The rear cap of an air cylinder screws into the barrel and can be backed off by up to one turn, so that its side inlet points where the hose comes from. This part locks it there. Datum: the barrel's rear end, distances rearwards.

- The cap's outside thread, M42 x 1, runs out of the barrel to 4.5 mm. Behind it the cap is necked to 40 mm, up to a shoulder at 10 mm. All of this moves back by up to 1 mm as the cap is turned.
- The lock must bear on the barrel's end face, which is 44.94 mm across outside.
- A clamp ring of 45 mm bore must slide over it.
- A setter tightens it to 10 N·m and must be able to free it again.
- Air pushes the cap rearwards with up to 754 N.
- Quantity: 1,200 a year.

A lock ring on the cap's own thread needs no extra screws. Run forwards and jammed on the barrel, it pulls the cap back on its thread. At 10 N·m and a friction of 0.15 it pulls about 10 / (0.15 × 0.043) = 1.5 kN, twice the air's push.

It is turned, threaded and parted from 6061-T6 tube, then anodised. The outside is 44.94 mm, like the barrel, so the clamp ring passes. Its length of 9.5 mm leaves 0.5 mm to the cap's shoulder, which is half a turn to free it.

Only the front 4 mm is threaded, with 30° entries, since the cap has no thread further back. The rest is bored to 42.4 mm. Two opposite notches for a pin spanner are milled in that plain part, 4 mm wide and open at the rear. Their round ends start 5.7 mm from the front, because with the cap backed off a full turn its thread reaches 5.5 mm. Closed 4 mm holes, 6.5 mm from the front, would start at 4.5 mm, with 1 mm of that thread under them. A pin longer than (44.94 - 42) / 2 = 1.47 mm would then press on it and could burr it.

In the notch, a stock 4 mm pin sits from 5.7 to 9.7 mm, behind the cap's thread at every setting. Under it lies only the plain neck, (44.94 - 40) / 2 = 2.47 mm down, so the pin can bear on the full 1.27 mm wall. The shoulder, at 10 mm or further back, leaves it at least 0.3 mm, so the spanner can turn the ring back by 0.3 of a turn. By then it is loose, and the rest goes by hand.

The part in CadQuery (millimetres):

```python
"""Collar. Lock ring on the cap's thread: jammed against the barrel, it holds the inlets where they are turned.

x runs rearwards from the barrel's nose, so the datum, the barrel's rear end, lies at x = 102.
"""

from math import radians, tan
import cadquery as cq

CLAMP_PLAY = 0.06  # play of clamped shafts; anodising takes a third of it
BARREL = 45
BARREL_END = 102
THREAD = 42
THREAD_MOUTH = 42.4
THREAD_LEAD = 30
SEAM = 0.3
CAP_SHOULDER = 112
CAP_THREAD_END = 106.5
COLLAR_PLAY = 0.5  # the collar backs off half a turn toward the cap's shoulder
COLLAR_END, COLLAR_THREAD_END = CAP_SHOULDER - COLLAR_PLAY, CAP_THREAD_END - COLLAR_PLAY
SPANNER_NOTCH, SPANNER_X = 4, 109.7  # two, for a pin spanner 35-60, behind the cap's thread even when the cap is backed off a turn

BODY_RADIUS = (BARREL - CLAMP_PLAY) / 2


def thread_entry(x, inward, d=THREAD):
    """The lead-in of an inside thread, from its mouth at x down to the diameter d."""
    return [(x, THREAD_MOUTH / 2), (x + inward * (THREAD_MOUTH - d) / 2 / tan(radians(THREAD_LEAD)), d / 2)]


collar = (
    cq.Workplane("XY")
    .polyline([*thread_entry(BARREL_END, 1), *thread_entry(COLLAR_THREAD_END, -1)[::-1], (COLLAR_END, THREAD_MOUTH / 2),
               (COLLAR_END, BODY_RADIUS), (BARREL_END, BODY_RADIUS)])
    .close()
    .revolve(360, (0, 0, 0), (1, 0, 0))
    .edges(cq.selectors.RadiusNthSelector(-1))
    .chamfer(SEAM)
)

# Spanner notches, round at SPANNER_X and open at the rear
notches = (
    cq.Workplane("XY")
    .center(SPANNER_X + BARREL / 2, 0)
    .slot2D(BARREL + SPANNER_NOTCH, SPANNER_NOTCH)
    .extrude(BARREL, both=True)
)

result = collar.cut(notches)
```
